The head of a prosthetic knee takes the wearer's weight from a pyramid connector into the linkage. Origin on the rear pivot, middle plane; (x forward, z up), knee straight, mm.

- Rear pivot: 9 pin in two 9 × 13 × 10 cups. The link there has walls from 7.5 to 11 off the middle, leans back 14.5° and turns 181°. Ties join its walls from 2.5 to 9 ahead of the pin's axis and, 11 below it, under the stop screw.
- Main pivot (27, 12.5): 12 shaft, two 12 × 16 × 10 cups; side links outside, inner faces 44.2 apart, 0.5 washers, ends of 10 radius.
- Piston-rod eye at (−7.5, 10.5): 8 wide, on a 4 pin with an M3 × 0.35 tip.
- Pyramid: face at z = 25.5, axis x = 47; spigot 18 × 6, M10 thread inside.
- Stop screw: M6, parallel to the rear link, 17.2 ahead of its axis; foot 14.4 across.
- Proof: 3,200 N down the pyramid; 2,830 N down, aimed 6.3° forward, through x = 101, z = 12.5, 35 sideways.
- 800 a year, outdoors.

Everything meets in one block, so I mill it from 7075-T6 and anodise it.

It is 43 mm wide at the pivots, which fits between the side links with washers and play. Ears 10.2 mm thick hold the rear cups. Inside them, two slots 4.1 mm wide let the rear link's 3.5 mm walls swing through. The cheeks left between the slots are 3 mm thick and stand 8.4 mm apart for the rod eye. The eye's pin enters through the right cheek and screws into the left one.

The main cups have about 5 mm of metal above and below, with the underside rising forward at 18°.

The pyramid's spigot sits in a 6.5 mm recess and takes the side load. An M10 bolt pulls it down through a 5 mm floor, and an M5 set screw from the side stops it turning. The front, 46 mm wide, stays 12.2 mm from the main pivot to clear the side links' ends.

CAD program (build123d, mm):

```python
"""Head, built with the rear pivot C at the origin. A, C, D and F are given as (x, z) in the whole knee's frame."""

from math import acos, atan2, cos, degrees, hypot, radians, sin
from build123d import *

def polar(length, angle, start=(0, 0)):
    """The point that lies so far from start, at this angle from the first axis."""
    return start[0] + length * cos(radians(angle)), start[1] + length * sin(radians(angle))


def bearing_of(start, end):
    return degrees(atan2(end[1] - start[1], end[0] - start[0]))


def span(start, end):
    return hypot(end[0] - start[0], end[1] - start[1])


def seen_from(origin, lean, point):
    """A point in the frame of a piece that stands at origin and leans back by this angle."""
    return polar(span(origin, point), bearing_of(origin, point) - lean)


def meet(point_1, angle_1, point_2, angle_2):
    """Where two lines cross, each given by a point and a direction."""
    run = span(point_1, point_2) * sin(radians(angle_2 - bearing_of(point_1, point_2))) / sin(radians(angle_2 - angle_1))
    return polar(run, angle_1, point_1)


A = (-2, 177)  # head on side links
C = (-29, 164.5)  # head on rear link
D = (-18.5, 124)  # the rear link's lower pivot
F = (-36.5, 175)  # rod eye on head
REAR_LEAN = bearing_of(D, C) - 90
PRESS = 0.03  # of the bearing cups
SLIP = 0.02
RUN = 0.04
END_PLAY = 0.1
LEAD_IN = 0.5
BREAK = 0.3
FRAME = 21.5  # half the head's width at the pivots
EAR_INSIDE = 11.3
MAIN_BEARING = (12, 16, 10)  # shaft, outside, width
REAR_BEARING = (9, 13, 10)
STUB_BEARING = (10, 14, 10)
EYE_BEARING = (4, 8, 8)
MAIN_SEAT, REAR_SEAT, STUB_SEAT, EYE_SEAT = (size[1] - PRESS for size in (MAIN_BEARING, REAR_BEARING, STUB_BEARING, EYE_BEARING))  # R6, as drawn cups need in light metal
SHAFT_D, REAR_PIN_D, STUB_D, EYE_PIN_D = (size[0] for size in (MAIN_BEARING, REAR_BEARING, STUB_BEARING, EYE_BEARING))
SET_SCREW_D = 5
SHANK_D = 6.2
REAR_R = 9.5
REAR_LOBE = (24.7, -12.5, 1.5)
HEAD_A, HEAD_F = seen_from(C, 0, A), seen_from(C, 0, F)
HEAD_TOP, HEAD_BACK, HEAD_FRONT, HEAD_SLOPE = 25.5, 19.7, 73.5, 18
HEAD_EAR_R, HEAD_CHIN_R, HEAD_NOSE_R, HEAD_EDGE = 10, 10, 17.5, 1
HEAD_WIDE, EYE_LUG, EYE_LUG_R = 23, 17.5, 4.3
PANEL_GAP_R, PANEL_BELLY, PANEL_EDGE = 12.2, (55.5, 24.8, 17), 0.5
BLEND_AT, BLEND_R = (52, 5, 0), 25.2  # the cone that blends each front corner into the underside, in the rear link's frame
CHEEK_OUTSIDE, CHEEK_INSIDE, CHEEK_BOTTOM, EYE_SLOT_FLOOR = 7.2, EYE_BEARING[2] / 2 + 2 * END_PLAY, 7.5, 7.5  # in the rear link's frame
SLOT_BACK, SLOT_FLOOR, SLOT_SPARE = 12.5, REAR_R + 1, 8.5  # the spare angle is for the stop screw's setting and the squeeze of the rubber bumper on its foot
SLOT_FRONT = REAR_LEAN + SLOT_SPARE + bearing_of((0, 0), REAR_LOBE) + degrees(acos((REAR_R - REAR_LOBE[2]) / span((0, 0), REAR_LOBE)))
SLOT_CREST = meet(polar(SLOT_BACK, REAR_LEAN), REAR_LEAN + 90, polar(SLOT_FLOOR, SLOT_FRONT), SLOT_FRONT + 90)
EYE_PIN_WAY = 4.2
EYE_PIN_THREAD = 3
PYRAMID_X = 47
SPIGOT_D = 18
RECESS_DEPTH = 6.5
BOLT_POCKET = 22
BOLT_CLEAR = 10.5
BOLT_SEAT = 14
HEAD_SCREW = (49, 22)
LOCK_X, LOCK_POCKET, LOCK_POCKET_TOP = 17.2, 15.5, -2.5  # lock screw in the rear link's frame
LOCK_D = 6
LOCK_RUN_OUT = 2
UP = (Align.CENTER, Align.CENTER, Align.MIN)
DOWN = (Align.CENTER, Align.CENTER, Align.MAX)
SIDES = (-1, 1)


def belt(*wheels):
    """The outline of a belt laid anticlockwise round wheels (x, y, radius). A negative radius is a hollow, none a sharp corner."""
    wheels = [(*wheel, 0)[:3] for wheel in wheels]
    normals = [bearing_of(a, b) - degrees(acos((a[2] - b[2]) / span(a, b))) for a, b in zip(wheels, wheels[1:] + wheels[:1])]
    with BuildSketch() as outline:
        with BuildLine():
            for k, wheel in enumerate(wheels):
                radius, after = wheel[2], wheels[(k + 1) % len(wheels)]
                wrap = (normals[k] - normals[k - 1]) % 360 - 360 * (radius < 0)
                if radius:
                    ThreePointArc(*(polar(radius, normals[k - 1] + wrap * part, wheel) for part in (0, 0.5, 1)))
                Line(polar(radius, normals[k], wheel), polar(after[2], normals[k], after))
        make_face()
    return outline.face()


def side_plane(y):
    """The plane at y on which side outlines (x, z) are drawn. Its normal points to the wearer's right."""
    return Plane.XZ.offset(-y)


def across(point, y, side):
    """A place on the pivot through point, y from the middle on that side, its z pointing outward."""
    return Location((point[0], side * y, point[1]), (-90 * side, 0, 0))


def leaning(point, lean, y=0):
    return Location((point[0], y, point[1]), (0, -lean, 0))


def half_section(*points):
    """The half section (radius, z) of a round piece, to be revolved about z."""
    with BuildSketch(Plane.XZ) as section:
        with BuildLine():
            Polyline(*points, close=True)
        make_face()
    return section.sketch


def mouth(d, size=LEAD_IN):
    """The lead-in chamfer of a hole that runs down from the origin."""
    with BuildPart() as cone:
        Cone(d / 2 - size, d / 2 + size, 2 * size, align=DOWN)
    return cone.part


def head_outline(lug=True):
    """The head from the side, with or without the lugs over pivot F."""
    chin = meet((HEAD_FRONT - HEAD_CHIN_R, 0), 90, polar(HEAD_EAR_R - HEAD_CHIN_R, HEAD_SLOPE - 90), HEAD_SLOPE)
    lugs = [(*HEAD_F, EYE_LUG_R)] if lug else []
    return belt((0, 0, HEAD_EAR_R), (*chin, HEAD_CHIN_R), (HEAD_FRONT, HEAD_TOP), (HEAD_BACK, HEAD_TOP), *lugs)


def head_rounding():
    """The line of the ears' rounded edge, which fades out under the side links."""
    back = bearing_of((0, 0), (HEAD_BACK, HEAD_TOP)) + degrees(acos(HEAD_EAR_R / hypot(HEAD_BACK, HEAD_TOP)))
    fade = polar(25, HEAD_SLOPE, polar(HEAD_EAR_R, HEAD_SLOPE - 90))
    return belt((0, 0, HEAD_EAR_R), (*polar(20, HEAD_SLOPE - 90, fade), -20), (90, -10), (90, 60), polar(60, back - 90, polar(HEAD_EAR_R, back)))


def panel_outline():
    """The head's wider front, which stays clear of the side links."""
    tip = (*polar(PANEL_GAP_R + 0.65, 86, HEAD_A), 0.6)
    return belt(tip, (*HEAD_A, -PANEL_GAP_R), PANEL_BELLY, (90, PANEL_BELLY[1] - PANEL_BELLY[2]), (90, 40), (tip[0], 40))


def head_plan():
    centre = HEAD_FRONT - HEAD_NOSE_R, HEAD_WIDE - HEAD_NOSE_R
    return belt((centre[0], -centre[1], HEAD_NOSE_R), (*centre, HEAD_NOSE_R), (-20, HEAD_WIDE), (-20, -HEAD_WIDE))


def corner_blend(side):
    """What the blend takes from under a front corner: all outside a quarter of a 45 degree cone."""
    deep = HEAD_EAR_R
    with BuildPart() as quarter:
        revolve(half_section((BLEND_R, 0), (BLEND_R - deep, -deep), (BLEND_R, -deep)), Axis.Z, 90)
    return leaning((0, 0), REAR_LEAN) * Location((BLEND_AT[0], side * BLEND_AT[1], BLEND_AT[2]), (0, 0, 45 * (side - 1))) * quarter.part


def slot_outline():
    """What the rear link's walls sweep out of the head."""
    return belt(SLOT_CREST, polar(30, REAR_LEAN + 90, SLOT_CREST), (-30, 30), (-30, -30), polar(40, SLOT_FRONT - 90, SLOT_CREST))


with BuildPart() as head:
    extrude(side_plane(0) * head_rounding(), FRAME, both=True)
    fillet(head.edges().filter_by(Plane.XZ), HEAD_EDGE)
    with BuildPart():
        extrude(side_plane(0) * panel_outline(), HEAD_WIDE, both=True)
        chamfer(edges().filter_by(Plane.XZ), PANEL_EDGE)
    extrude(side_plane(0) * head_outline(), EYE_LUG, both=True)
    extrude(side_plane(0) * head_outline(), HEAD_WIDE, both=True, mode=Mode.INTERSECT)
    with BuildPart(mode=Mode.INTERSECT):
        extrude(Plane.XY.offset(HEAD_TOP) * head_plan(), -50)
        fillet(edges().group_by(Axis.Z)[-1], HEAD_EDGE)
    for side in SIDES:
        add(corner_blend(side), mode=Mode.SUBTRACT)
        extrude(side_plane(side * CHEEK_OUTSIDE) * slot_outline(), side * (CHEEK_OUTSIDE - EAR_INSIDE), mode=Mode.SUBTRACT)
    with Locations(leaning((0, 0), REAR_LEAN) * Pos(EYE_SLOT_FLOOR, 0, 0)):
        Box(40, 2 * CHEEK_INSIDE, 80, align=(Align.MAX, Align.CENTER, Align.CENTER), mode=Mode.SUBTRACT)
    with Locations(leaning((0, 0), REAR_LEAN) * Pos(SLOT_BACK, 0, CHEEK_BOTTOM)):
        Box(40, 2 * EAR_INSIDE, 40, align=(Align.MAX, Align.CENTER, Align.MAX), mode=Mode.SUBTRACT)
    # pivots
    for pivot, d in ((HEAD_A, MAIN_SEAT), ((0, 0), REAR_SEAT), (HEAD_F, EYE_PIN_THREAD)):
        with Locations(across(pivot, 0, 1)):
            Cylinder(d / 2, 2 * FRAME, mode=Mode.SUBTRACT)
    with Locations(across(HEAD_F, 0, -1)):
        Cylinder((EYE_PIN_D + SLIP) / 2, CHEEK_OUTSIDE, align=UP, mode=Mode.SUBTRACT)
    for side in SIDES:
        with Locations(across(HEAD_F, CHEEK_OUTSIDE, side)):
            Cylinder(EYE_PIN_WAY / 2, FRAME, align=UP, mode=Mode.SUBTRACT)
        for pivot, d in ((HEAD_A, MAIN_SEAT), ((0, 0), REAR_SEAT)):
            with Locations(across(pivot, FRAME, side)):
                add(mouth(d, BREAK), mode=Mode.SUBTRACT)
    # pyramid seat, bolt and set screw
    with Locations((PYRAMID_X, 0, HEAD_TOP)):
        CounterBoreHole(BOLT_CLEAR / 2, (SPIGOT_D + RUN) / 2, RECESS_DEPTH)
        add(mouth(SPIGOT_D + RUN), mode=Mode.SUBTRACT)
    with Locations((PYRAMID_X, 0, BOLT_SEAT)):
        Cylinder(BOLT_POCKET / 2, 30, align=DOWN, mode=Mode.SUBTRACT)
    with Locations(across(HEAD_SCREW, HEAD_WIDE, -1)):
        Cylinder(SET_SCREW_D / 2, HEAD_WIDE - 5, align=DOWN, mode=Mode.SUBTRACT)
        add(mouth(SET_SCREW_D, BREAK), mode=Mode.SUBTRACT)
    # lock screw
    with Locations(leaning((0, 0), REAR_LEAN) * Pos(LOCK_X, 0, LOCK_POCKET_TOP)):
        Cylinder(LOCK_POCKET / 2, 20, align=DOWN, mode=Mode.SUBTRACT)
        Cylinder(SHANK_D / 2, LOCK_RUN_OUT, align=UP, mode=Mode.SUBTRACT)
        Cylinder(LOCK_D / 2, 30, align=UP, mode=Mode.SUBTRACT)

result = head.part
```
